Final gear and output shaft of a steering servo. Heights are from the gear's underside.

- Driven by 15 teeth, module 0.4, 20 degrees, shift +0.2, axis 11 mm away, from 0.6 to 4.6 mm; backlash 0.05 mm, taken here. Above them turns a 14.5 mm wheel.
- Two bearings 6 x 10 x 3 are fixed in the case: one on a post from 0 to 3 mm, one in the cover from 8.6 to 11.6 mm. The shaft slides in both, with 0.2 mm float.
- Cover's outside: 12.8 mm. Arm: 25-tooth spline, 5.95 across, up to 16.6 mm; M3 screw, 6 mm deep.
- Sensor shaft, 3 mm with a 1.56 mm sprung flat, reaches from 2.6 to 5.4 mm.
- Stop lugs from 4.9 mm up, beyond 5.2 mm radius, faces 1 mm behind the axis; travel ±90 degrees.
- 0.78 N m and 39 N sideways on the arm. Splashes. 30,000 a year.

Teeth, shaft, stop and sensor drive share one axis, and joints between them would add play, so this is one metal injection moulding. The 40 teeth carry 0.78 / 0.008 = 98 N on 3.4 mm of shared face, about 215 MPa, and the spline sits in the wet: hence stainless 420, hardened.

The lower bearing lies inside the gear, in a 10.01 mm recess, which saves its height and still leaves 2.4 mm of rim under the teeth. The journal is 5.99 mm, so the gear slides in both bearings. Moulding alone holds only about 0.3%, which is 0.02 mm on the journal and 0.03 mm in the recess, so both are moulded with 0.1 mm to spare and ground after hardening: the journal to between 5.98 and 5.99 mm, the recess to between 10.01 and 10.02 mm. Its shoulders touch only the rings that turn with it. The hub is 6.8 mm and clears the neighbouring wheel by 0.3 mm.

A blade 2 mm thick reaches to 7.2 mm radius. Its sides stand 1 mm off the axis, so it meets the lugs face to face at 90 degrees.

The 1.5 mm slot squeezes the sensor's sprung flat, so there is no play. The spline starts below the cover's face, and its end is chamfered for the arm.

The part in FreeCAD (millimetres):

```python
"""Output gear, its underside at z = 0.

TOP_Z, BOSS_TOP, CEILING, SPLINE_TOP and STOP_TOP are heights in the servo, where that underside lies at OUTPUT_Z.
"""

import FreeCAD as App
import Part
from FreeCAD import Vector
from math import acos, cos, degrees, pi, radians, sin, tan

WALL = 1.3
DRAFT = 0.5
LEAD_IN = 0.3
TOP_Z = 37
BOSS_STEPS = [(12.7, TOP_Z + 2.3), (11.4, TOP_Z + 2.9)]  # diameter, top
BOSS_TOP = BOSS_STEPS[-1][1]
CEILING = TOP_Z - WALL
PRESSURE_ANGLE = 20
BACKLASH = {0.3: 0.06, 0.4: 0.05}  # by module; with the play of the other gears on their pins, under 1 degree at the output
OUTPUT_WHEEL = (0.4, 40, -0.2)
OUTPUT_FACE = 4
BREAK = 0.1  # countersink round the arm screw's thread, a side
SPLINE_TEETH, SPLINE_D, SPLINE_ROOT, SPLINE_L, SPLINE_TOP = 25, 5.95, 5.2, 4.5, BOSS_TOP + 3.8  # 25T servo spline
SPLINE_LAND, SPLINE_GAP, SPLINE_CHAMFER = 0.24, 0.12, 0.15
ARM_THREAD, ARM_THREAD_L, ARM_DRILL, ARM_DRILL_L = 3, 6, 2.5, 8  # M3 for the arm's screw
OUTPUT_Z, OUTPUT_FLOAT = 27.1, 0.2
HUB_D = 6.8
BEARING = (6, 10, 3)  # two MR106, 218 N static, for 120 N at stall: bore, outside, width
RING_T, RING_RELIEF, SLIP = 0.6, 0.2, 0.01
STOP_T, STOP_R, STOP_TOP = 2, 7.2, 35.1  # the blade on the output gear that meets the cover's lugs face to face
SLOT_W, SLOT_L, SLOT_R, SLOT_TOP = 1.5, 3.4, 0.2, 6  # for the potentiometer's tang


def polar(radius, angle, z=0):
    return Vector(radius * cos(radians(angle)), radius * sin(radians(angle)), z)


def lean(height, angle=DRAFT):
    return height * tan(radians(angle))


def tip_d(gear):
    module, teeth, shift = gear
    return module * (teeth + 2 + 2 * shift)


def root_d(gear):
    module, teeth, shift = gear
    return module * (teeth - 2.5 + 2 * shift)


def thinning(gear):
    """The backlash comes off the wheel of each pair; pinions keep their full teeth."""
    return BACKLASH[gear[0]] if gear[2] < 0 else 0


def half_tooth(gear, radius):
    """Half the angle that an involute tooth spans at this radius, in degrees."""
    module, teeth, shift = gear
    angle, pitch_r = radians(PRESSURE_ANGLE), module * teeth / 2
    here = acos(min(1, pitch_r * cos(angle) / radius))
    thickness = module * (pi / 2 + 2 * shift * tan(angle)) - thinning(gear)
    return (thickness / (2 * pitch_r) + tan(angle) - angle - tan(here) + here) * 180 / pi


def toothed(gear, root, tip):
    """Involute teeth between two diameters, the first on +x."""
    module, teeth, _ = gear
    step = 360 / teeth
    foot = module * teeth / 2 * cos(radians(PRESSURE_ANGLE))
    flank = [(r, half_tooth(gear, r)) for r in (foot, (foot + tip / 2) / 2, tip / 2)]
    at_foot = flank[0][1]
    outline = []
    for middle in (k * step for k in range(teeth)):
        rise = [polar(r, middle - half) for r, half in flank]
        fall = [polar(r, middle + half) for r, half in reversed(flank)]
        gap = [polar(root / 2, middle + a) for a in (at_foot, step / 2, step - at_foot)]
        outline += [
            Part.LineSegment(polar(root / 2, middle - at_foot), rise[0]),
            Part.Arc(*rise),
            Part.Arc(rise[-1], polar(tip / 2, middle), fall[0]),
            Part.Arc(*fall),
            Part.LineSegment(fall[-1], gap[0]),
            Part.Arc(*gap),
        ]
    return Part.Face(Part.Wire([curve.toShape() for curve in outline]))


def turned(points):
    """Solid of revolution about z, from radius and height."""
    section = [Vector(r, 0, z) for r, z in points]
    return Part.Face(Part.makePolygon(section + section[:1])).revolve(Vector(0, 0, 0), Vector(0, 0, 1), 360)


def drafted(points, height):
    """Prism on a counterclockwise outline, leaning inwards; its inside corners open into cones."""
    up, inset, down = Vector(0, 0, height), lean(height), Vector(0, 0, -1)
    count = len(points)
    inward = [(points[(i + 1) % count] - points[i]).cross(down).normalize() for i in range(count)]
    faces = [Part.Face(Part.makePolygon(points + points[:1]))]
    corners = []
    for i, point in enumerate(points):
        before, after = inward[i - 1], inward[i]
        if before.cross(after).z > 0:
            corners.append([point + up + (before + after) * (inset / (1 + before.dot(after)))])
        else:
            between = (before + after).normalize()
            corners.append([point + up + normal * inset for normal in (before, between, after)])
            line = Part.makeLine(point, corners[-1][0])
            faces.append(line.revolve(point, down, degrees(before.getAngle(after))))
    rim = []
    for i in range(count):
        j = (i + 1) % count
        start, end = corners[i][-1], corners[j][0]
        faces.append(Part.Face(Part.makePolygon([points[i], points[j], end, start, points[i]])))
        rim.append(Part.makeLine(start, end))
        if len(corners[j]) > 1:
            rim.append(Part.Arc(*corners[j]).toShape())
    faces.append(Part.Face(Part.Wire(rim)))
    return Part.makeSolid(Part.Shell(faces))


JOURNAL_D, RECESS_D = BEARING[0] - SLIP, BEARING[1] + SLIP  # both bearings stay in the case, and the gear slides in them
SHOULDER_H = CEILING - OUTPUT_FLOAT - OUTPUT_Z
OUTPUT_H = SPLINE_TOP - OUTPUT_Z
SPLINE_H = OUTPUT_H - SPLINE_L


def spline_outline():
    step = 360 / SPLINE_TEETH
    land, gap = (width / diameter * 180 / pi for width, diameter in ((SPLINE_LAND, SPLINE_D), (SPLINE_GAP, SPLINE_ROOT)))
    tooth = [(SPLINE_ROOT, gap - step / 2), (SPLINE_D, -land), (SPLINE_D, land), (SPLINE_ROOT, step / 2 - gap)]
    return [polar(diameter / 2, k * step + angle, SPLINE_H) for k in range(SPLINE_TEETH) for diameter, angle in tooth]


_, outside, width = BEARING
wheel = toothed(OUTPUT_WHEEL, root_d(OUTPUT_WHEEL), tip_d(OUTPUT_WHEEL)).extrude(Vector(0, 0, OUTPUT_FACE))
hub = turned([
    (0, OUTPUT_FACE), (HUB_D / 2 + lean(SHOULDER_H - OUTPUT_FACE), OUTPUT_FACE), (HUB_D / 2, SHOULDER_H),
    (JOURNAL_D / 2, SHOULDER_H), (JOURNAL_D / 2, SPLINE_H), (0, SPLINE_H)])
crown = SPLINE_D / 2 - lean(SPLINE_L) - SPLINE_CHAMFER
spline = drafted(spline_outline(), SPLINE_L).cut(
    turned([(crown, OUTPUT_H), (crown + 1, OUTPUT_H - 1), (crown + 1, OUTPUT_H)]))

# stop blade, drafted like the lugs that it meets
half = STOP_T / 2 + lean(CEILING - OUTPUT_Z - OUTPUT_FACE)
blade = drafted(
    [Vector(x, y, OUTPUT_FACE) for x, y in ((-half, -STOP_R), (half, -STOP_R), (half, 0), (-half, 0))],
    STOP_TOP - OUTPUT_Z - OUTPUT_FACE)
gear = wheel.multiFuse([hub, spline, blade]).removeSplitter()

# MR106 seat, with a shoulder for the outer ring only, and the slot for the tang, with its lead-in
seat, relief_r = RECESS_D / 2, outside / 2 - RING_T
slot_z = width + RING_RELIEF
gear = gear.cut(turned([
    (0, 0), (seat + LEAD_IN, 0), (seat, LEAD_IN), (seat, width), (relief_r, width),
    (relief_r, slot_z), (0, slot_z)]))
slot = Part.makeBox(SLOT_W, SLOT_L, SLOT_TOP, Vector(-SLOT_W / 2, -SLOT_L / 2, 0))
slot = slot.makeFillet(SLOT_R, [e for e in slot.Edges if e.BoundBox.ZLength > SLOT_TOP / 2])
gear = gear.cut(slot)
mouth = [
    e for e in gear.Edges
    if abs(e.BoundBox.ZMin - slot_z) < 0.001 and abs(e.BoundBox.ZMax - slot_z) < 0.001 and e.Length < SLOT_L]
gear = gear.makeChamfer(LEAD_IN, mouth)

thread = Part.makeCylinder(ARM_THREAD / 2, ARM_THREAD_L, Vector(0, 0, OUTPUT_H - ARM_THREAD_L))
countersink = Part.makeCone(ARM_THREAD / 2, ARM_THREAD / 2 + BREAK, BREAK, Vector(0, 0, OUTPUT_H - BREAK))
drill = Part.makeCylinder(ARM_DRILL / 2, ARM_DRILL_L, Vector(0, 0, OUTPUT_H - ARM_DRILL_L))
gear = gear.cut(thread).cut(countersink).cut(drill)

result = gear.removeSplitter()
Part.show(result)
```
